A glass-filled nylon tool pot swings 90° on a soft steel pin that stays in the magazine for life. The pin must not wear, so something has to sit between the two.

1. The pin is 8 k6, held in blocks 29 apart.
2. The pot's hub is 28.4 long with a bore of 10 ± 0.05. Half-way along, a crescent bead 2 wide stands 0.22 into the bore on one side.
3. The part must turn freely in the hub and stay still on the pin.
4. Pots are shipped loose, and the part must not drop out. It goes in from either end on a hand press.
5. The pivot carries 1,150 N, for 500,000 swings, greased yearly, with coolant about.
6. The yearly need is 30,000.

The hub should do the swinging on a hard, smooth surface, so this is a sleeve of 42CrMo4, turned and reamed in one chucking, then nitrided and blackened.

Its bore is 8 H8: 0.01 tight to 0.02 loose on the k6 pin, so its grip needs a test. Outside it is 9.88 (0 / −0.03), which leaves 0.07 to 0.20 of play in the hub across the tolerances. Leaving out the waist and the tapered ends, pressure is 1,150 / (9.88 × 21.5) = 5.4 MPa, low for greased nylon.

A waist 9.2 across and 2.5 wide at mid-length takes the 2 mm bead. The sleeve's full diameter has to squeeze past the bead by 0.02 to 0.15, enough to keep it in during shipping. Once mounted, the blocks do that. Each end tapers at 14° over 1.2 mm to lift the bead instead of shaving it.

At 26.4 long, the sleeve ends 1 mm inside each face of the hub.

The part in CadQuery (millimetres):

```python
"""Pivot sleeve."""

import cadquery as cq

SLEEVE_D = 9.88
SLEEVE_BORE = 8
SLEEVE_L = 26.4
SLEEVE_EDGE = 0.3
SLEEVE_LEAD = 1.2
WAIST_D = 9.2
WAIST_W = 2.5

result = (
    cq.Workplane("XZ")
    .polyline([
        (0, -SLEEVE_L / 2),
        (SLEEVE_D / 2 - SLEEVE_EDGE, -SLEEVE_L / 2),
        (SLEEVE_D / 2, -SLEEVE_L / 2 + SLEEVE_LEAD),
        (SLEEVE_D / 2, -WAIST_W / 2),
        (WAIST_D / 2, -WAIST_W / 2),
        (WAIST_D / 2, WAIST_W / 2),
        (SLEEVE_D / 2, WAIST_W / 2),
        (SLEEVE_D / 2, SLEEVE_L / 2 - SLEEVE_LEAD),
        (SLEEVE_D / 2 - SLEEVE_EDGE, SLEEVE_L / 2),
        (0, SLEEVE_L / 2),
    ])
    .close()
    .revolve(360, (0, 0, 0), (0, 1, 0))
    .faces(">Z")
    .workplane()
    .hole(SLEEVE_BORE)
    .edges("%CIRCLE")
    .edges(cq.selectors.RadiusNthSelector(0))
    .chamfer(SLEEVE_EDGE)
)
```
